One side of a tool holder's swinging head turns on this hollow part, and a drive shaft runs through it. Sizes in mm along the swivel axis, from the spindle's axis.
- Fork arm: bore 39 from 24 to 32, then 45 outward. The part must sit fast in it, yet come out for service.
- Head: bore 39, ending at 23.9, with an O-ring groove from 21.5 to 23. It loads the journal with up to 2.5 kN and is turned by hand.
- Shaft's gear: diameter 37.4 at 17.3, narrowing to 32 at 20.
- Needle bearing, 26 outside: 21.5 to 37.5, greased from below.
- Spring washer, then a bearing 26 outside from 38.7 to 43.7, which must carry no radial load.
- Pinion, diameter 27.8, on an upright axis at 40. Its lower end is 14.5 above the swivel axis.
- Key screw in the arm, from below at 41. Its 2.5 point ends 20.8 from the swivel axis.
- 300 a year.

The journal must turn in the head while the next few millimetres grip the fork, so I step one diameter slightly. It is 38.96 mm in the head and 39.03 mm in the arm, a press fit. A flange stops it at 32 mm. Two M4 threads in the back face take puller screws.

Beside the O-ring groove only 2.4 mm of journal length carries load. The pressure is 2,500 N / (39 x 2.4) = 27 MPa, low for a joint moved by hand. The front edge is tapered to enter the O-ring.

The pinion dips into the flange. A round relief of 29.5 mm clears it and leaves about 1 mm over the needle bearing. A 3 mm slot rides on a key screw in the arm, which keeps this relief under the pinion.

The outer bearing's seat is opened to 26.2 mm, so that bearing stands free. A 2 mm hole feeds grease to the needles. The part is turned from 16MnCr5, case hardened and ground.

The model, in CadQuery:

```python
"""Trunnion. Z runs along the swivel axis from the spindle's axis; up in the tool holder is -Y."""

import cadquery as cq
from math import radians, tan

TIGHT = 0.01
RUN = 0.04
GAP = 0.2  # the running diameter reaches this far into the arm, before the step up to the press fit
EDGE = 0.5
LEAD, LEAD_D = 1, 0.7  # lead-in for a seal or bearing: along the axis, and on the diameter
DRILL_POINT = 140
PITCH = {2.5: 0.45, 3: 0.5, 4: 0.7, 5: 0.8, 6: 1, 8: 1.25, 10: 1, 15: 1, 32: 1.5}
CHEEK = 24
JOURNAL_D = 39
STOP_W = 3
STOP_REACH = 1.7
SPUR_MODULE = 1.25
INPUT_TEETH = 40
OFFSET_TEETH = 24
OFFSET = SPUR_MODULE * (INPUT_TEETH + OFFSET_TEETH) / 2
PINION_ROOM = 29
PINION_FLOOR = 14
B6803 = (17, 26, 5)
NK1816 = (18, 26, 16, 2.5)
INNER_BRG = 21.5
FREE_SEAT = 26.2
TRUNNION_FROM, TRUNNION_LIP, FLANGE_Y, LIP_D, CROWN_ROOM = 19, 20.5, 32, 23.5, 45
TRUNNION_FIT = 0.03  # mean interference of r6 in the arm's H7: 3.4 kN, which two M4 puller screws draw out again
PULLER_X = 18
PULLER_TAP = 8
GREASE_Y = INNER_BRG + NK1816[2] / 2
GREASE_D = 2
WAVE_ROOM = 1.2


def turned(outline):
    return (
        cq.Workplane("XZ")
        .polyline([(d / 2, z) for d, z in outline])
        .close()
        .revolve(360, (0, 0, 0), (0, 1, 0))
    )


def point_length(d):
    return d / 2 / tan(radians(DRILL_POINT / 2))


def core_depth(m, thread):
    return thread + 1.6 * PITCH[m]


def tap(m, thread):
    """A tapped hole, down from the origin, that ends in the drill's point."""
    d, depth = m - PITCH[m], core_depth(m, thread)
    return turned([(0, 0), (m, 0), (m, -thread), (d, -thread), (d, -depth), (0, -depth - point_length(d))])


WAVE_Y = INNER_BRG + NK1816[2]
TRUNNION_END = WAVE_Y + WAVE_ROOM + B6803[2]
TRUNNION = [
    (JOURNAL_D - LEAD_D, TRUNNION_FROM),
    (JOURNAL_D - RUN, TRUNNION_FROM + LEAD),
    (JOURNAL_D - RUN, CHEEK + GAP),
    (JOURNAL_D + TRUNNION_FIT, CHEEK + EDGE),
    (JOURNAL_D + TRUNNION_FIT, FLANGE_Y),
    (CROWN_ROOM - RUN - 2 * EDGE, FLANGE_Y),
    (CROWN_ROOM - RUN, FLANGE_Y + EDGE),
    (CROWN_ROOM - RUN, TRUNNION_END),
]
TRUNNION_BORE = [
    (JOURNAL_D - 3, TRUNNION_FROM),
    (JOURNAL_D - 3 - 2 * (TRUNNION_LIP - TRUNNION_FROM), TRUNNION_LIP),
    (LIP_D, TRUNNION_LIP),
    (LIP_D, INNER_BRG),
    (NK1816[1] - TIGHT, INNER_BRG),
    (NK1816[1] - TIGHT, WAVE_Y),
    (FREE_SEAT, WAVE_Y + EDGE),
    (FREE_SEAT, TRUNNION_END),
]

pinion_relief = (
    cq.Workplane("XZ", origin=(0, -PINION_FLOOR, OFFSET))
    .circle((PINION_ROOM + EDGE) / 2)
    .extrude(JOURNAL_D)
)
key_slot = (
    cq.Workplane("XY", origin=(0, CROWN_ROOM / 2, FLANGE_Y))
    .rect(STOP_W, 2 * STOP_REACH)
    .extrude(TRUNNION_END - FLANGE_Y)
)
puller_hole = tap(4, PULLER_TAP)
grease_hole = cq.Workplane("XZ", origin=(0, 0, GREASE_Y)).circle(GREASE_D / 2).extrude(-JOURNAL_D)

trunnion = (
    turned(TRUNNION + TRUNNION_BORE[::-1])
    .cut(pinion_relief)  # clears the pinion
    .cut(key_slot)  # the key screw's slot lines that relief up
    .cut(puller_hole.translate((-PULLER_X, 0, TRUNNION_END)))
    .cut(puller_hole.translate((PULLER_X, 0, TRUNNION_END)))
    .cut(grease_hole)  # through the needles to the mitre gears
)

result = trunnion
```
